- Fixed half of a lift-off hinge for a glass door of about 60 N; two per cabinet, 292 mm apart.
- Datum: the pin's axis, 12 mm below the thrust washer; x outboard, y back to the cabinet, z up, in mm.
- Cabinet face at y 12, with M4 nuts behind it at x 10, z -7 and 31. Screw heads are 3.1 high.
- Pin: pressed seat 7 mm in diameter, ending at z 12; above it an 8 mm shank.
- The moving knuckle, 14 mm in diameter, turns above the washer up to z 40.
- Fully open, the moving leaf lies up to y 4, over the screws.
- A seal 2 mm thick lies on the cabinet face and ends at x -1. Another seal starts at x 21.
- Load: 60 N down and 63 N sideways, in any direction as the door swings.
- Warm, humid, wiped with ethanol.
- 3,000 a year.

A round knuckle, an arm and a flat plate in three directions would mean a lot of milling. I cast them as one piece in 304, then drill the screw holes and ream the pin's seat.

The plate is 4 mm thick and lies on the cabinet from x 1 to 17, between the two seals. Its front is 8 mm behind the axis, so the moving knuckle of 7 mm radius clears it by 1 mm. The screw heads reach to y 4.9, and the opened leaf stops at 4.

The knuckle is 14 mm in diameter and 12 mm high, which leaves 3.5 mm of wall round the pin. An arm 5 mm wide and 12 mm high joins it to the plate. With the door nearly shut, 63 N acts sideways about 21 mm above the arm's middle and twists it: about 1,300 N mm on 77 mm³, or 17 MPa of shear.

The plate reaches from z -14 to 38, past both screws.

The part in CadQuery (millimetres):

```python
"""Frame leaf."""

import cadquery as cq

GLASS_Y = -12
GLASS_SCREW_X, GLASS_SCREW_Z = 10, (-7, 31)
HINGE_H = 40
KNUCKLE_R = 7
KNUCKLE_H = 12
PIN_SEAT = 7

GLASS_LEAF_T = 4
GLASS_LEAF_SCREWS = [(GLASS_SCREW_X, z) for z in GLASS_SCREW_Z]

plate = cq.Workplane("XY", origin=(1, -GLASS_Y - GLASS_LEAF_T, -14)).box(
    GLASS_SCREW_X + 6, GLASS_LEAF_T, HINGE_H + 12, centered=False
)
web = cq.Workplane("XY", origin=(1, 0, 0)).box(
    KNUCKLE_R - 2, -GLASS_Y, KNUCKLE_H, centered=False
)
knuckle = cq.Workplane("XY").circle(KNUCKLE_R).extrude(KNUCKLE_H)

result = (
    plate.union(web)
    .union(knuckle)
    .copyWorkplane(cq.Workplane("XY"))
    .circle(PIN_SEAT / 2)
    .cutBlind(KNUCKLE_H)
    .copyWorkplane(cq.Workplane("XZ", origin=(0, -GLASS_Y - GLASS_LEAF_T, 0)))
    .pushPoints(GLASS_LEAF_SCREWS)
    .hole(4.5)
)
```
